Grit and water thrown up by a robot's left track must be kept off its deck and the cameras above. The track runs from 10 to 80 mm outboard of the hull's flat side. Its wheels' axles lie 260 mm ahead of and behind mid-length, 85 mm above ground, and over the cleats the track's radius there is 85 mm; the front axle can move 8 mm forward. The deck's top is at 198 mm, and the cover should end flush with it. The hull's side has five M4 threads at a height of 179 mm, every 112 mm from 200 ahead of mid-length to 248 behind. Nothing should stand further forward or back than the track, which ends 345 mm from the middle. 100 a year.

Stones ride on the cleats, so I keep about 10 mm of air at the tail, 11 mm at the front edge (6 mm with the front wheel fully forward) and 26 mm over the straight run. The top is flat at deck height, reaches the track's outer edge, and bends down over both wheels.

One piece of 2 mm 5052, laser-cut and bent, needs no welding. A flange 26 mm deep lies against the hull and takes the five screws. It stops short of the sloped ends, with a relief cut at each end of its bend, so the two directions of folding don't tear each other. At the tail a flap hangs down to 165 mm to catch what the track throws backward. The outer corners are cut away at the front and rounded at the rear, so they don't snag clothing.

The model, in CadQuery:

```python
"""Left fender, drawn in its place on the robot: x runs left from the hull's middle, so its side is at HULL_X; y runs rearward from mid-length, z up from the ground."""

import cadquery as cq

HULL_X = 160
DECK_Z = 198
THIN = 2
FENDER_X = 240
FENDER_LINE = [(-323, 160), (-305, 182), (-262, DECK_Z), (283, DECK_Z), (309, 187)]
FENDER_FLANGE, FENDER_DROP, FENDER_CORNER = (-252, 268), 26, 8
FLAP_X, FLAP_Y, FLAP_Z = 224, 313, 165  # the mud flap that hangs from its tail
FENDER_SCREW_YS, FENDER_SCREW_Z = [-200 + 112 * k for k in range(5)], 179
CLEAR = {3: 3.4, 4: 4.5, 5: 5.5, 6: 6.6, 8: 9}  # ISO 273 medium


def folded(line, t, r):
    """The section of a sheet whose one face follows line; the metal lies to the right of it."""
    pts = [cq.Vector(*p) for p in line]
    ways = [(b - a).normalized() for a, b in zip(pts, pts[1:])]
    sides = [cq.Vector(w.y, -w.x) for w in ways]
    back = [p + (m + n) * (t / (1 + m.dot(n))) for p, m, n in zip(pts, sides[:1] + sides, sides + sides[-1:])]
    section = cq.Sketch().polygon([(p.x, p.y) for p in back + pts[::-1] + back[:1]])
    for k in range(1, len(pts) - 1):
        left = ways[k - 1].cross(ways[k]).z > 0
        for corner, radius in ((pts[k], r if left else r + t), (back[k], r + t if left else r)):
            section = section.vertices(cq.selectors.NearestToPointSelector(corner.toTuple())).fillet(radius).reset()
    return section


inner, (front, rear) = HULL_X + 0.5, FENDER_FLANGE
(y0, z0), (y1, z1), _, knee, tail = FENDER_LINE
fold = (FLAP_Y, tail[1] + (FLAP_Y - tail[0]) * (tail[1] - knee[1]) / (tail[0] - knee[0]))

fender = (
    cq.Workplane("YZ", origin=(inner, 0, 0))
    .placeSketch(folded(FENDER_LINE, THIN, THIN))
    .extrude(FENDER_X - inner)
    .edges(cq.selectors.NearestToPointSelector((FENDER_X, *tail)))
    .fillet(FENDER_CORNER)
)

flap = (
    cq.Workplane("YZ", origin=(inner, 0, 0))
    .placeSketch(folded([tail, fold, (FLAP_Y, FLAP_Z)], THIN, THIN))
    .extrude(FLAP_X - inner)
)
fender = fender.union(flap).edges("|Y").edges("<Z").fillet(3)

# the front corner is cut away
corner_cut = (
    cq.Workplane(cq.Plane(origin=(0, y0, z0), xDir=(1, 0, 0), normal=(0, z0 - z1, y1 - y0)))
    .polyline([(FENDER_X - 48, 0), (FENDER_X, 0), (FENDER_X, 20)])
    .close()
    .extrude(-THIN)
)
fender = fender.cut(corner_cut)

# the flange's bend, with a relief at each end
relief = cq.Workplane("XY", origin=(inner, (front + rear) / 2, DECK_Z - THIN)).box(
    7, rear - front + 2 * THIN, THIN, centered=(False, True, False)
)
flange = (
    cq.Workplane("XZ", origin=(0, front, 0))
    .placeSketch(folded([(HULL_X, DECK_Z - FENDER_DROP), (HULL_X, DECK_Z), (HULL_X + 10, DECK_Z)], THIN, THIN))
    .extrude(-(rear - front))
)
fender = fender.cut(relief).union(flange)

screws = (
    cq.Workplane("YZ", origin=(HULL_X, 0, 0))
    .pushPoints([(y, FENDER_SCREW_Z) for y in FENDER_SCREW_YS])
    .circle(CLEAR[4] / 2)
    .extrude(THIN)
)

result = fender.cut(screws)
```
